Two of these hang a battery basket from a tube across the back of a vehicle, so 240 a year. Taking the basket's underside as zero, the tube's flat underside is at 115 mm. A basket rail, 40 mm wide and 30 mm high, butts against the front face from 0 to 30 mm. A removable 3 mm switch panel also sits in front, held to each post by two M6 screws at 49 and 99 mm, and there is no access behind them once the frame is welded. Each post carries 600 N downward in a jolt, in wet and mud.

Strength hardly matters here: 600 N on some 4 cm² is under 2 MPa in plain tension. Faces for welding and screwing decide the section. I take 40 × 40 × 3 tube in S235, as wide as the rail that butts against it, sawn to 115 mm.

A 3 mm wall gives an M6 screw only three turns of thread, and a nut can't be reached. So the front wall gets two 9 mm holes for blind rivet nuts, at 49 and 99 mm from the foot. They go through that wall only, on its 28 mm wide flat. The top is shut by the tube above, but the foot stays open, so the post needs no vent and water runs out.

CAD program (CadQuery, mm):

```python
"""Rear post, lying along X: its foot, the basket's underside, is at x = 0, and its front face looks toward +Z.

REAR_Z, BASKET_Z and PANEL_Z are heights above the ground.
"""

import cadquery as cq

SIDES = (-1, 1)
CROSS = (70, 50, 4)
POST = (40, 40, 3)
RIVET_NUT_D = 9
REAR_Z = 245
BASKET_Z = 105
REAR_POST_L = REAR_Z - CROSS[1] / 2 - BASKET_Z
PANEL_Z = 179
PANEL_SCREWS = 50


def tube(w, h, wall, length):
    outer = cq.Workplane("YZ").rect(w, h).extrude(length).edges("|X").fillet(2 * wall)
    inner = cq.Workplane("YZ").rect(w - 2 * wall, h - 2 * wall).extrude(length).edges("|X").fillet(wall)
    return outer.cut(inner)


post = (
    tube(*POST, REAR_POST_L)
    .copyWorkplane(cq.Workplane("XY", origin=(0, 0, POST[1] / 2)))
    .pushPoints([(PANEL_Z - BASKET_Z + s * PANEL_SCREWS / 2, 0) for s in SIDES])
    .hole(RIVET_NUT_D, POST[2])  # for the switch panel
)

result = post
```
